The air valve's housing guides a sliding piston 24.92 mm across and 60 mm long, which moves 6 mm either side of mid-height. Use that height and the piston's axis as datum. A gasketed face 20.25 mm behind carries ports at heights 0 and ±12 mm, matched to 6 mm wide grooves in the piston, and 4 mm pilot passages at ±37 mm. Four 1/4 in screws pass from front to rear at ±18.5 by ±25.5 mm. Supply air enters from the front through 1/4-18 NPT. Removable caps close both ends: each has a 2 mm O-ring on a 24.3 mm neck starting 40 mm from mid-height, a 29.8 mm flange with its outer face at 47 mm, and a 2.7 mm wide key to stop rotation. Standard 30 mm bore circlips hold them against about 510 N. The 8.6 bar air may be damp. Build 4,000 a year.

The piston seals by its close fit, so the bore must stay true and resist damp air. I choose brass, gravity die cast with a slide from each end, then bored to 25 mm for 0.08 mm of play.

The ports are slots 14 mm wide and 6 mm high. Their width gives area while their height matches the piston's grooves. The pilot holes at ±37 mm stay partly open when the piston is at its end.

Each end steps from 25 mm to a 27.5 mm O-ring bore and then 30 mm for the cap. A 30° cone leads the O-ring in, and the larger bore keeps it clear of the circlip groove and key notch on the way. The 40 mm outside leaves 4.3 mm of metal round that groove. Screw lugs and the air boss lie along the die's pull, and the lugs are spot-faced for the screw heads.

The part in CadQuery (millimetres):

```python
"""Valve body."""

import math
import cadquery as cq

INCH = 25.4
DRAFT = 1.2  # degrees, on the sides of the flange
STOCK = 1.5  # on cast faces that are machined
BLEND_R = 2
NPT_1_4 = (13.65, INCH / 18)
PIPE_TAPER, PIPE_TURNS, PIPE_RUN_OUT = 1 / 16, 8, 1.75
PIPE_HEIGHT = 0.67  # of the pitch; the crests are about 0.1 lower than the standard's least
PAD_Y = 42.5
PORT_PITCH = 12
PILOT_Z = 37
PILOT_D = 4
GASKET_SQUEEZED = 1.25
VALVE_Y, VALVE_R, VALVE_L, AIR_FACE, AIR_BOSS_R, AIR_HOLE = 64, 20, 102, 95.3, 9.5, 10.5
VALVE_BACK = VALVE_Y - PAD_Y - GASKET_SQUEEZED
FLANGE_W, FLANGE_H, TONGUE_W, EAR_W, LUG_R, LUG_FACE = 39, 90, 20, 60, 6.5, 72.5
SCREW_X = 18.5
SCREW_Z = 25.5
SCREW_HOLE = 7
VALVE_BORE, CAP_BORE, GLAND_Z, CLIP_D, CLIP_W = 25, 30, 40, 31.4, 1.3  # groove for DIN 472 30 x 1.2
SEAL_BORE, SEAL_MOUTH, SEAL_LEAD, SEAL_H = 27.5, 28.7, 30, 4.6  # a cap's O-ring passes clear of groove and notch, into a cone
WINDOW_L, WINDOW_W, KEY_W, KEY_Y, KEY_H = 14, 6, 3, 15.5, 2
CAP_T = 4
CAP_PLAY = 0.15
GLAND_H = 3
CLIP_Z = GLAND_Z + GLAND_H + CAP_T + CAP_PLAY
NOTCH_Z = CLIP_Z - KEY_H - 2 * CAP_PLAY


def facing(y):
    """The workplane at y that looks away from the middle."""
    return cq.Workplane(cq.Plane(origin=(0, y, 0), xDir=(1, 0, 0), normal=(0, y, 0)))


def turned(points):
    """The outline (x, z) revolved."""
    return cq.Workplane("XZ").polyline(points).close().revolve(360, (0, 0, 0), (0, 1, 0))


def pipe_sizes(thread, turns):
    """Major diameter, minor diameter and depth of a pipe thread, so many turns in from its face."""
    major, pitch = thread
    d = major - PIPE_TAPER * turns * pitch
    return d, d - 2 * PIPE_HEIGHT * pitch, turns * pitch


def pipe_port(thread):
    """A taper thread down from z = 0, and the bore in which it runs out."""
    (mouth, _, _), (major, minor, depth), (_, end, bored) = (pipe_sizes(thread, n) for n in (0, PIPE_TURNS, PIPE_TURNS + PIPE_RUN_OUT))
    return turned([(0, 0), (0, -bored), (end / 2, -bored), (minor / 2, -depth), (major / 2, -depth), (mouth / 2, 0)])


def lugs(plane, height, taper):
    """The two cross bars that carry the screws."""
    return (
        cq.Workplane(plane)
        .pushPoints([(0, SCREW_Z), (0, -SCREW_Z)])
        .slot2D(2 * SCREW_X + 2 * LUG_R, 2 * LUG_R)
        .extrude(height, taper=taper)
    )


def valve_flange():
    """The drafted flange: a plate with rounded ears, a tongue and the lugs."""
    height = VALVE_BACK + STOCK
    side, ear_r, r = FLANGE_W / 2, LUG_R - 1, 2
    ear_x = EAR_W / 2 - ear_r
    mid = r * (1 - math.sqrt(0.5))
    plate = (
        cq.Workplane("top")
        .moveTo(0, SCREW_Z)
        .lineTo(side, SCREW_Z)
        .lineTo(side, ear_r + r)
        .threePointArc((side + mid, ear_r + mid), (side + r, ear_r))
        .lineTo(ear_x, ear_r)
        .threePointArc((EAR_W / 2, 0), (ear_x, -ear_r))
        .lineTo(side + r, -ear_r)
        .threePointArc((side + mid, -ear_r - mid), (side, -ear_r - r))
        .lineTo(side, -SCREW_Z)
        .lineTo(0, -SCREW_Z)
        .mirrorY()
        .extrude(height, taper=DRAFT)
    )
    tongue = (
        cq.Workplane("top")
        .placeSketch(cq.Sketch().rect(TONGUE_W, FLANGE_H).vertices().fillet(6))
        .extrude(height, taper=DRAFT)
    )
    return plate.union(tongue).union(lugs("top", height, DRAFT))


def valve_casting():
    end, nose = VALVE_L / 2 + STOCK, AIR_FACE - VALVE_Y + STOCK
    barrel = cq.Workplane("XY", origin=(0, 0, -end)).circle(VALVE_R).extrude(2 * end)
    air_boss = turned([(0, 0), (AIR_BOSS_R + 2, 0), (AIR_BOSS_R, nose), (0, nose)]).rotate((0, 0, 0), (1, 0, 0), 90)
    return (
        barrel.union(valve_flange())
        .union(lugs("XZ", LUG_FACE - VALVE_Y + 0.5, 3))
        .union(air_boss)
        .edges(cq.selectors.BoxSelector((-12, -VALVE_R - 1, -12), (12, -VALVE_R + 5, 12)))  # foot of the air boss
        .fillet(BLEND_R)
    )


ledge, lead = GLAND_Z + SEAL_H, (SEAL_MOUTH - SEAL_BORE) / 2 / math.tan(math.radians(SEAL_LEAD))

# bore of the O-ring, seat of the cap, end face
half_bore = turned([
    (0, 0),
    (VALVE_BORE / 2, 0),
    (VALVE_BORE / 2, GLAND_Z),
    (SEAL_BORE / 2, GLAND_Z),
    (SEAL_BORE / 2, ledge - lead),
    (SEAL_MOUTH / 2, ledge),
    (CAP_BORE / 2, ledge),
    (CAP_BORE / 2, CLIP_Z),
    (CLIP_D / 2, CLIP_Z),
    (CLIP_D / 2, CLIP_Z + CLIP_W),
    (CAP_BORE / 2, CLIP_Z + CLIP_W),
    (CAP_BORE / 2, VALVE_L / 2),
    (VALVE_R + 1, VALVE_L / 2),
    (VALVE_R + 1, VALVE_L),
    (0, VALVE_L),
])
# notches that keep the caps from turning
notch = (
    cq.Workplane("XY", origin=(0, KEY_Y - KEY_W, NOTCH_Z))
    .slot2D(3 * KEY_W, KEY_W, 90)
    .extrude(VALVE_L)
)
valve = valve_casting().cut(half_bore.union(notch).mirror("XY", union=True))

valve = (
    valve.copyWorkplane(facing(VALVE_BACK))
    .rect(2 * EAR_W, VALVE_L)
    .cutBlind(STOCK)
    .copyWorkplane(facing(VALVE_BACK))
    .pushPoints([(0, PILOT_Z), (0, -PILOT_Z)])
    .hole(PILOT_D, VALVE_BACK)
    .copyWorkplane(facing(VALVE_BACK))
    .pushPoints([(0, -PORT_PITCH), (0, 0), (0, PORT_PITCH)])
    .slot2D(WINDOW_L, WINDOW_W)
    .cutBlind(-VALVE_BACK)
)

valve = (
    valve.copyWorkplane(facing(VALVE_Y - LUG_FACE))
    .rarray(2 * SCREW_X, 2 * SCREW_Z, 2, 2)
    .circle(5)
    .cutBlind(VALVE_R)
    .copyWorkplane(facing(VALVE_Y - LUG_FACE))
    .rarray(2 * SCREW_X, 2 * SCREW_Z, 2, 2)
    .hole(SCREW_HOLE, 2 * VALVE_R)
)

# 1/4-18 NPT
air_port = pipe_port(NPT_1_4).rotate((0, 0, 0), (1, 0, 0), 90).translate((0, VALVE_Y - AIR_FACE, 0))
valve = (
    valve.cut(facing(VALVE_Y - AIR_FACE).circle(AIR_BOSS_R + 1).extrude(5))
    .cut(air_port)
    .cut(facing(VALVE_Y - AIR_FACE).circle(AIR_HOLE / 2).extrude(VALVE_Y - AIR_FACE))
)

result = valve
```
